We need a support that holds the plastic covers on the right flank of a floor cleaning robot, 200 a year. Datum: centre line, x to the left, y rearward from 3 mm behind the bumper's face, z up from the floor.

The covers' outer face passes through (−233, 310, 150). There it leans inward 4.7° going up and faces 8.8° rearward of square. The wall is 3 mm thick, with 0.55 mm left behind it for its curve and a shim. M4 screws come through it 35 below and 15 above that point, measured along the wall. A removable door's M4 screw sits 27 ahead and 55 below. The door is only 2.3 mm thick, as the wall curves inward there, and a boss round its screw stands on the support.

The deck's top is at z = 73. Two M4 screws rise through it, 16 apart along the wall and 20 inside its outer face. A vertical frame plate has its outer face at x = −135, with an M4 thread at y = 335, z = 166.

Someone may push the covers with 100 N at any height. Use is indoors and dry.

The screws lie in three planes: deck, leaning wall and frame plate. One strip of 3 mm DC01, laser cut, bent three times and zinc plated, joins them without welding.

The upright is 30 wide. Standing alone, it would see 100 N at the upper cover screw, 89 mm above the foot: 8,900 / 45 = about 200 MPa, near yield for this soft sheet. So at z = 180 the strip turns inward and runs on as a strut to the frame plate. There it narrows to 24 and turns down over the M4 thread, with a 5.5 hole for adjustment.

An ear in the plane of the upright reaches forward to the door's screw, so the door needs no bracket of its own. The foot, the two cover points and the ear have 5.4 holes for M4 clinch nuts, because nobody can hold a loose nut behind a fitted cover.

CAD program (FreeCAD, mm):

```python
"""Right side stay.

It is drawn from the point where the slope of the covers' outer face meets the deck's top, (-240, 311, 73) in the brief's datum.
Here x points outward, square to the wall, y forward along it, and z up.
"""

import FreeCAD as App
import Part
from FreeCAD import Vector
import math

SIDES = (1, -1)
UP = Vector(0, 0, 1)
CLEAR = {3: 3.4, 4: 4.5, 5: 5.5, 6: 6.6, 8: 8.4}  # ISO 273 clearance holes
CLINCH = {3: 4.2, 4: 5.4, 5: 6.4, 6: 8.7}  # holes for self-clinching nuts
PLATE = 3
WALL = 3
HULL_TURNS = (7, 78, 20, 34, 41)
HULL = ((20, 17, (1440, 82, 1000, 440)), (480, 47, (1070, 104, 330, 620)))  # z, front, radii
WAIST = 150
DECK_Z = 70
CHEEK_X = 132
DECK_TOP, CHEEK_OUT = DECK_Z + PLATE, CHEEK_X + PLATE
STAYS = {"Side": (240, 310), "Hip": (130, 575)}  # where each pair of cover stays meets the wall
STAY_SCREWS, STAY_FOOT, STAY_PITCH, STAY_GAP = (-35, 15), 20, 16, 0.55  # up the wall from the waist; in from the wall; along it; for its curve
STAY_W, STRUT_Y, STRUT_Z, STRUT_W, STRUT_DROP = 30, 335, 180, 24, 14  # each side stay runs on as a strut to the cheek
DOOR_SCREW = (27, -55)


def sin(degrees):
    return math.sin(math.radians(degrees))


def cos(degrees):
    return math.cos(math.radians(degrees))


def tan(degrees):
    return math.tan(math.radians(degrees))


def at(origin, rotation=App.Rotation()):
    return App.Placement(origin, rotation)


def outline(points):
    """A face on XY through (x, y) or (x, y, corner radius)."""
    corners, arcs = [Vector(p[0], p[1], 0) for p in points], []
    for i, (corner, point) in enumerate(zip(corners, points)):
        r = point[2] if len(point) > 2 else 0
        if not r:
            arcs.append((corner,))
            continue
        a = (corners[i - 1] - corner).normalize()
        b = (corners[(i + 1) % len(corners)] - corner).normalize()
        half = a.getAngle(b) / 2
        middle = corner + (a + b).normalize() * (r / math.sin(half) - r)
        arcs.append((corner + a * (r / math.tan(half)), middle, corner + b * (r / math.tan(half))))
    edges = []
    for arc, following in zip(arcs, arcs[1:] + arcs[:1]):
        if len(arc) == 3:
            edges.append(Part.Arc(*arc).toShape())
        edges.append(Part.LineSegment(arc[-1], following[0]).toShape())
    return Part.Face(Part.Wire(edges))


def bent(points, t):
    """The section of a bent sheet that lies left of a polyline with left turns; the inside radius is one thickness."""
    points = [Vector(x, y, 0) for x, y in points]
    ways = [(b - a).normalize() for a, b in zip(points, points[1:])]
    near, far = [], []
    for i, (point, u, v) in enumerate(zip(points, [ways[0], *ways], [*ways, ways[-1]])):
        across = point + UP.cross(u + v) * (t / (1 + u.dot(v)))
        radii = (2 * t, t) if 0 < i < len(points) - 1 else (0, 0)
        near.append((point.x, point.y, radii[0]))
        far.append((across.x, across.y, radii[1]))
    return outline(near + far[::-1])


def sheet(points, width):
    """A bent sheet with its section on XZ, centred on y = 0."""
    solid = bent(points, PLATE).extrude(Vector(0, 0, width))
    solid.translate(Vector(0, 0, -width / 2))
    solid.rotate(Vector(0, 0, 0), Vector(1, 0, 0), 90)
    return solid


def plan(z, front, radii, heading):
    """The point where the hull's outline at height z runs at a heading."""
    x, y, start = 0.0, front, 0
    for r, turn in zip(radii, HULL_TURNS):
        end = min(start + turn, heading)
        x += r * (sin(end) - sin(start))
        y += r * (cos(start) - cos(end))
        start = end
    return Vector(x, y, z)


def on_wall(x, y, z):
    """The hull's point and normal at height z, where it is seen from the middle toward x, y."""
    low, high = 0.0, float(sum(HULL_TURNS[:4]))
    for _ in range(60):
        heading = (low + high) / 2
        bottom, top = [plan(*row, heading) for row in HULL]
        point = bottom + (top - bottom) * ((z - bottom.z) / (top.z - bottom.z))
        if x * (point.y - 300) < (y - 300) * point.x:
            low = heading
        else:
            high = heading
    return point, Vector(cos(heading), sin(heading), 0).cross(top - bottom).normalize()


def on_deck(point, normal):
    """Where a tangent plane of the wall meets the deck: x points outward."""
    up = UP - normal * normal.z
    foot = point + up * ((DECK_TOP - point.z) / up.z)
    return at(foot, App.Rotation(UP, math.degrees(math.atan2(normal.y, normal.x))))


def hole(place, diameter):
    axis = place.Rotation.multVec(UP)
    return Part.makeCylinder(diameter / 2, 8, place.Base - axis * 4, axis)


def stay(point, normal):
    """Stands on the deck and lies against the inside of the skirt and the shell. Its strut reaches the cheek, and its ear takes the brush door's screw."""
    tilt, high, own = math.degrees(math.asin(normal.z)), STRUT_Z - DECK_TOP, on_deck(point, normal).inverse()
    inside = -(WALL + STAY_GAP) / cos(tilt)
    top = inside - high * tan(tilt)
    outward = Vector(cos(tilt), 0, sin(tilt))
    face = at(
        own.multVec(point) - outward * (WALL + STAY_GAP),
        App.Rotation(Vector(0, 1, 0), Vector(-sin(tilt), 0, cos(tilt)), outward, "ZXY"),
    )
    body = sheet([(-STAY_FOOT - 8, 0), (inside, 0), (top, high), (top - 20, high)], STAY_W)

    # strut
    foot = own * at(Vector(CHEEK_OUT, STRUT_Y, STRUT_Z))
    ends = [foot.multVec(Vector(20, s * STRUT_W / 2, 0)) for s in SIDES]
    strut = outline([(top - 20, -STAY_W / 2), (top - 20, STAY_W / 2), *((p.x, p.y) for p in ends)])
    strut.translate(Vector(0, 0, high))
    strut = strut.extrude(Vector(0, 0, -PLATE))
    strut_foot = sheet([(20, 0), (0, 0), (0, -STRUT_DROP - 8)], STRUT_W).transformed(foot.toMatrix())

    # ear
    ahead, up = DOOR_SCREW
    ear = outline([(0, up - 8), (-ahead - 8, up - 8, 4), (-ahead - 8, up + 8, 4), (0, up + 8)])
    ear = ear.extrude(Vector(0, 0, -PLATE)).transformed(face.toMatrix())

    screws = [(0, z) for z in STAY_SCREWS] + [(-ahead, up)]
    places = [at(Vector(-STAY_FOOT, s * STAY_PITCH / 2, 0)) for s in SIDES]
    places += [face * at(Vector(x, y, 0)) for x, y in screws]
    holes = [hole(place, CLINCH[4]) for place in places]
    cheek = at(Vector(CHEEK_OUT, STRUT_Y, STRUT_Z - STRUT_DROP), App.Rotation(Vector(0, 1, 0), 90))
    holes.append(hole(own * cheek, CLEAR[5]))
    return body.multiFuse([strut, strut_foot, ear]).removeSplitter().cut(holes)


part = stay(*on_wall(*STAYS["Side"], WAIST))

result = part.mirror(Vector(0, 0, 0), Vector(0, 1, 0))
Part.show(result)
```
